Please draw the cover for the blind end of a worm case on an outdoor tracker drive. The datum is the case's machined end face, 68 mm square, with four M6 tapped holes on a 53 mm square. An O-ring lies in a groove in that face, 59.4 mm across its outside. Inside, 0.5 mm below the face, is a threaded ring that sets the worm's bearing. It has a 35 mm bore, free for at least 3 mm, and nine 4.3 mm holes, 4.5 mm deep, on a 44 mm circle. The cover must stop that ring from turning, and fit in any of four positions. The ring takes the worm's thrust, so the cover sees none. It has to keep grease in and hosed water out, and it is slackened for greasing. Quantity: 2,000 a year.

With no thrust to carry, a flat plate is enough: 66 mm square and 7.5 mm thick, just inside the case's outline. It is sand cast in ductile iron with 1.5° of draft, milled on the joint side, faced and painted.

Four 6.6 mm holes on the 53 mm square lie outside the O-ring, so the screws need no seals of their own. A spigot just under 35 mm and 2.5 mm long enters the ring's bore and centres the plate.

A 4 mm spring pin on the 44 mm circle enters one of the nine holes and locks the ring. Its hole in the plate is 4.5 mm deep and blind, leaving over 2 mm of iron, so it opens no path for water. The square pattern lets the plate go on four ways, which gives finer locking than the nine holes alone.

The model, in CadQuery:

```python
"""End cap."""

import math
import cadquery as cq

SLIP = 0.04  # comes off the diameter of the spigot
LEAD_IN = 0.5
CLEARANCE = {2.5: 2.7, 3: 3.4, 4: 4.5, 5: 5.5, 6: 6.6, 8: 9, 10: 11}
DRILL_POINT = 140
WORM_SEAL = (25, 35, 5)
CAP_SCREW_SQUARE = 53
LOCK_CIRCLE = 44
LOCK_ANGLE = 45
LOCK_PIN, LOCK_PIN_SEAT = (4, 8), 4.5
PLATE = 66
CAP_THICK = 7.5
PLATE_CORNER = 6
SPIGOT_D = WORM_SEAL[1] - SLIP
SPIGOT = 2.5


def polar(radius, angle):
    return radius * math.cos(math.radians(angle)), radius * math.sin(math.radians(angle))


def point_of(d):
    return d / 2 / math.tan(math.radians(DRILL_POINT / 2))


def drilled(d, depth):
    """A blind hole with the drill's point, going up from the origin."""
    return (
        cq.Workplane("XZ")
        .polyline([(0, 0), (d / 2, 0), (d / 2, depth), (0, depth + point_of(d))])
        .close()
        .revolve(360, (0, 0), (0, 1))
    )


def square_plate(thick):
    """The plate, drafted from the joint face at z = 0; its spigot enters the threaded ring, and its pin locks the ring."""
    outline = cq.Sketch().rect(PLATE, PLATE).vertices().fillet(PLATE_CORNER)
    spigot = (
        cq.Workplane("XY")
        .circle(SPIGOT_D / 2)
        .extrude(-SPIGOT)
        .faces("<Z")
        .chamfer(LEAD_IN)
    )
    x, y = polar(LOCK_CIRCLE / 2, LOCK_ANGLE)
    return (
        cq.Workplane("XY")
        .placeSketch(outline)
        .extrude(thick, taper=1.5)
        .union(spigot)
        .faces(">Z")
        .workplane(origin=(0, 0, thick))
        .rarray(CAP_SCREW_SQUARE, CAP_SCREW_SQUARE, 2, 2)
        .hole(CLEARANCE[6])
        .cut(drilled(LOCK_PIN[0], LOCK_PIN_SEAT).translate((x, y, 0)))
    )


result = square_plate(CAP_THICK)
```
